- 2,400 a year: eight in each small air cylinder, four at each end.
- Job: hold an end cap to the aluminium barrel, and offer an M5 thread on the outside for bolting plates on.
- Datum is the cap's outer face. A 13 mm counterbore goes 7 mm deep, then an 8.4 mm hole runs to the barrel at 12.5 mm. The barrel is tapped M8 right through its 23 mm, and another screw comes in from the far end.
- The plates' M5 screws reach up to 9.5 mm in from the datum.
- Pull on one screw at worst: about 600 N, from 10 bar on a 20 mm bore plus the tilt of a plate.
- Must be tightened from outside and finish flush. Dry factory air.

The screw needs a thread outside and another inside its head, so I turn it from free-cutting bar and zinc-plate it.

The head is 12.5 mm across and 7 mm long, which fills the counterbore flush. A 6 mm hexagon socket takes the first 3 mm, and the M5 thread runs from 3.3 to 11 mm. A plate screw that reaches 9.5 mm in therefore holds on 6.2 mm of thread.

The M8 thread runs from 13.5 to 23.5 mm. That is 11 mm into the barrel, so two opposed screws leave 1 mm between their tips. Between the threads is a 2.5 mm waist, 6.4 mm across, which begins only where the inner thread ends, so the wall isn't thinned twice. With the 4.2 mm bore through it, the waist has 18 mm² of steel. Tightened to 4.5 N·m the screw pulls about 4.5 / (0.2 × 0.008) = 2.8 kN, or 153 MPa there, well above the 600 N working load.

CAD program (build123d, mm):

```python
"""Flange screw. The head's face lies on z = 0, and the thread points up."""

from build123d import *

NOTCH_DEPTH = 7
HEAD_D, HEAD_L, HEAD_R = 12.5, NOTCH_DEPTH, 0.8
FLANGE_D = 8
FLANGE_THREAD = 10
FLANGE_TIP = 0.8
SOCKET_AF, SOCKET_PLAY, SOCKET_L, SOCKET_DRILLED = 6, 0.1, 3, 3.3
MOUNT_D, MOUNT_THREAD = 5, 11
WAIST_D, WAIST_L = 6.4, 2.5  # begins where the inner thread ends
WAIST_END = MOUNT_THREAD + WAIST_L
FLANGE_L = WAIST_END + FLANGE_THREAD
TAP_DRILL = {4: 3.3, 5: 4.2, 8: 6.8}
UP = (Align.CENTER, Align.CENTER, Align.MIN)


def outline(corners):
    """A sketch through corners (u, v) or (u, v, radius)."""
    with BuildSketch(mode=Mode.PRIVATE) as shape:
        with BuildLine():
            Polyline([c[:2] for c in corners], close=True)
        make_face()
        for u, v, radius in (c for c in corners if len(c) == 3):
            fillet(shape.vertices().sort_by_distance((u, v, 0))[0], radius)
    return shape.sketch


def turned(corners):
    """A body of revolution about z, through corners (r, z)."""
    with BuildPart(mode=Mode.PRIVATE) as body:
        revolve(Plane.XZ * outline(corners), Axis.Z)
    return body.part


def rim(part, d, z):
    """The circular edge of diameter d at height z."""
    return [e for e in part.edges().filter_by(GeomType.CIRCLE) if abs(e.radius - d / 2) < 1e-4 and abs(e.arc_center.Z - z) < 1e-4]


with BuildPart() as screw:
    add(turned([(0, 0), (HEAD_D / 2, 0, HEAD_R), (HEAD_D / 2, HEAD_L), (FLANGE_D / 2, HEAD_L), (FLANGE_D / 2, MOUNT_THREAD), (WAIST_D / 2, MOUNT_THREAD),
                (WAIST_D / 2, WAIST_END), (FLANGE_D / 2, WAIST_END), (FLANGE_D / 2, FLANGE_L), (0, FLANGE_L)]))
    chamfer(rim(screw, FLANGE_D, FLANGE_L), FLANGE_TIP)
    Hole(TAP_DRILL[MOUNT_D] / 2)
    Cylinder(MOUNT_D / 2, MOUNT_THREAD, align=UP, mode=Mode.SUBTRACT)
    Cylinder(SOCKET_AF / 2, SOCKET_DRILLED, align=UP, mode=Mode.SUBTRACT)  # chip room under the socket
    with BuildSketch():
        RegularPolygon((SOCKET_AF + SOCKET_PLAY) / 2, 6, major_radius=False)
    extrude(amount=SOCKET_L, mode=Mode.SUBTRACT)

result = screw.part
```
